The back of a six-port SFP+ cage needs closing at x 48.8 from the mouth, against springs that push it rearwards with up to 22 N a port, 132 N in all. Heights z run from the roof's outer face to the board at z 9.8: the sides are 85.75 mm apart outside, with catches 2 mm wide at x 46.3, z 5.3, and five walls at 14.25 mm pitch, as well as the two sides, have tabs 2 mm wide at z 5.9 that come through the cover, those of the five walls being folded over it. Each port's sink clip ends in a leg with a window 2.2 mm wide at z 3.0 to 4.35, which must be held against 4 N away from the board, and the board has a locating hole behind each port's centre and a plated hole of 0.95 to 1.05 mm 4.8 mm beside it; 50,000 covers a year.

Nothing here has to work as a long spring, so I use 0.25 mm nickel silver, which needs no plating, and stamp it in a progressive die with 0.25 mm inside bends, and 0.5 mm at the clip catches.

The 132 N would bow a plain plate off the cage. The folded wall tabs hold it along its width, through slots with seats cut beside them so that the fold has room for its radius. A lip runs forward over the roof to x 44.2, where laser spots can take part of the push in shear. Corner flaps with windows snap over the side catches and hold the cover while that is done.

For each clip a catch 2 mm wide is punched free and bent out 16 degrees, its free end towards the board, so the clip's window pulls squarely on that end.

Along the board edge, each port has a plain leg and a press-fit pin with an eye 1.25 mm wide, both on shoulders that seat on the board.

The part in CadQuery (millimetres):

```python
"""Rear cover. Rear wall with its pins; its flaps snap over the side walls."""

import cadquery as cq
from math import cos, radians, sin, tan

PORTS = 6
PORT_W = 14
PORT_H = 8.95
DEPTH = 48.8
T, R = 0.25, 0.25  # cage strip and its inside bend radius
BRONZE_R = 0.5  # inside bend radius of the clip catches, and how far inside the wall's board edge the shoulders and legs start
PITCH = PORT_W + T
PORT_Y = [(i - (PORTS - 1) / 2) * PITCH for i in range(PORTS)]
WALL_Y = PORTS * PITCH / 2  # middle of a side wall
HALF = WALL_Y + T / 2
FLOOR_Z = T + PORT_H
HEIGHT = FLOOR_Z + T
SLOT_W = 0.35
PLAY = 0.1
PUNCH_R = 0.15
TAB_SLIT = 0.2
SEAT_Z = HEIGHT + T + PLAY  # the shoulders keep the tabs that are folded under the cage's floor off the board; 9.8 is the most that INF-8074i allows
PIN_L, SHOULDER_W, NECK_W, TIP_W = 2.05, 1.8, 0.6, 0.35
EYE_Z, EYE_L, EYE_W, BEAM = SEAT_Z + 1, 1.8, 1.25, 0.3
LEG_W = 0.6
LEG_Z = SEAT_Z + 1.1
SIDES = {-1: "A", 1: "B"}
DIVIDERS = {"A": (-PITCH, 2 * PITCH), "B": (-2 * PITCH, 0, PITCH)}
DIVIDER_Y = sorted(DIVIDERS["A"] + DIVIDERS["B"])
TAB_SLOT_W = 0.45
TAB_SEAT = 0.5
END_TAB_Z = 5.9
END_TAB_W = 2
END_SLOT_L = 2.8
COVER_X, FLAP_Z = 44.2, 0.5
FLAP_CATCH_X, FLAP_CATCH_Z, FLAP_CATCH_W, FLAP_CATCH_L = 46.3, 5.3, 2, 1
REAR_PIN_Y, NOTCH_W, NOTCH_H = -4.8, 6.6, 0.4
CLIP_CATCH_Z, CLIP_CATCH_W, CLIP_CATCH_L, CLIP_CATCH_RISE = 3.7, 2, 1.2, 16  # low enough for the clip to butt on its end


def block(x1, width, z0, z1):
    """A block from the cover's front edge to x1, centred across the cage."""
    return cq.Workplane(origin=(COVER_X, 0, z0)).box(x1 - COVER_X, width, z1 - z0, centered=(False, True, False))


def blade(width, z0, z1):
    """A rectangle of the rear wall's strip between two heights."""
    return cq.Workplane("YZ", origin=(DEPTH, 0, (z0 + z1) / 2)).rect(width, z1 - z0).extrude(T)


def lens(length, width):
    return (
        cq.Workplane("YZ", origin=(DEPTH, 0, EYE_Z))
        .moveTo(0, -length / 2)
        .threePointArc((width / 2, 0), (0, length / 2))
        .threePointArc((-width / 2, 0), (0, -length / 2))
        .close()
        .extrude(T)
    )


def shoulder():
    """The standoff that seats on the board."""
    return blade(SHOULDER_W, FLOOR_Z - BRONZE_R, SEAT_Z).edges("|X and >Z").fillet(R)


def pin():
    """Eye-of-needle pin on its shoulder."""
    eye = lens(EYE_L - BEAM, EYE_W - 2 * BEAM).edges("|X").fillet(PUNCH_R)
    tip = blade(TIP_W, EYE_Z, SEAT_Z + PIN_L).edges("|X and >Z").fillet(T / 2)
    return (
        shoulder()
        .union(blade(NECK_W, SEAT_Z, EYE_Z))
        .union(tip)
        .union(lens(EYE_L, EYE_W))
        .cut(eye)
    )


def leg():
    """Plain locating leg."""
    return blade(LEG_W, FLOOR_Z - BRONZE_R, LEG_Z).edges("|X and >Z").fillet(R)


# rear wall and flaps
cover = (
    block(DEPTH + T, 2 * (HALF + T), FLAP_Z, FLOOR_Z)
    .edges("|Z and >X").fillet(R + T)
    .cut(block(DEPTH, 2 * HALF, FLAP_Z, FLOOR_Z).edges("|Z and >X").fillet(R))
)

# lip over the roof
lip = (
    block(DEPTH + T, 2 * (HALF - R), -T, FLAP_Z)
    .edges("|Y and >X and <Z").fillet(R + T)
    .cut(block(DEPTH, 2 * (HALF - R), 0, FLAP_Z).edges("|Y and >X and <Z").fillet(R))
)
cover = cover.union(lip)

# flap windows, and corner windows for the side walls' tabs
cover = cover.cut(
    cq.Workplane("XZ")
    .center(FLAP_CATCH_X + PLAY, FLAP_CATCH_Z)
    .rect(FLAP_CATCH_L + 2 * PLAY, FLAP_CATCH_W + 3 * PLAY)
    .extrude(HALF + T, both=True)
)
for s in SIDES:
    cover = cover.cut(
        cq.Workplane(origin=(DEPTH, s * HALF, END_TAB_Z)).box(T + SLOT_W, T + SLOT_W, END_TAB_W + 2 * PLAY)
    )

# notches, and slots for the dividers' tabs
wall = cq.Workplane("YZ", origin=(DEPTH, 0, 0))
cover = (
    cover
    .cut(wall.pushPoints([(y, FLOOR_Z) for y in PORT_Y]).rect(NOTCH_W, 2 * NOTCH_H).extrude(T))
    .cut(wall.pushPoints([(y, END_TAB_Z) for y in DIVIDER_Y]).rect(TAB_SLOT_W, END_SLOT_L).extrude(T))
    .cut(
        wall.pushPoints([(y + TAB_SEAT / 2, END_TAB_Z) for y in DIVIDER_Y])
        .rect(TAB_SEAT, END_TAB_W + 2 * PLAY)
        .extrude(T)
    )
)

# legs and pins
locator = shoulder().union(leg())
needle = pin()
for y in PORT_Y:
    cover = cover.union(locator.translate((0, y, 0))).union(needle.translate((0, y + REAR_PIN_Y, 0)))

# clip catches: tabs that are punched free on three sides and bent outwards
rise = radians(CLIP_CATCH_RISE)
setback = (BRONZE_R + T / 2) * tan(rise / 2)
bend = -CLIP_CATCH_L / 2 - setback  # start of the bend
root = bend - T / 2
straight = CLIP_CATCH_L - setback
tab_l = T / 2 + (BRONZE_R + T / 2) * rise + straight  # developed length
outer = (bend + (BRONZE_R + T) * sin(rise), BRONZE_R - (BRONZE_R + T) * cos(rise))
inner = (bend + BRONZE_R * sin(rise), BRONZE_R - BRONZE_R * cos(rise))

tab = (
    cq.Workplane(cq.Plane((DEPTH + T, 0, CLIP_CATCH_Z), (0, 0, 1), (0, 1, 0)))
    .moveTo(root, -T)
    .lineTo(bend, -T)
    .tangentArcPoint(outer, relative=False)
    .lineTo(outer[0] + straight * cos(rise), outer[1] + straight * sin(rise))
    .lineTo(inner[0] + straight * cos(rise), inner[1] + straight * sin(rise))
    .lineTo(*inner)
    .tangentArcPoint((bend, 0), relative=False)
    .lineTo(root, 0)
    .close()
    .extrude(CLIP_CATCH_W / 2, both=True)
)
window = blade(CLIP_CATCH_W + 2 * TAB_SLIT, CLIP_CATCH_Z + root, CLIP_CATCH_Z + root + tab_l + TAB_SLIT)
for y in PORT_Y:
    cover = cover.cut(window.translate((0, y, 0))).union(tab.translate((0, y, 0)))

result = cover
```
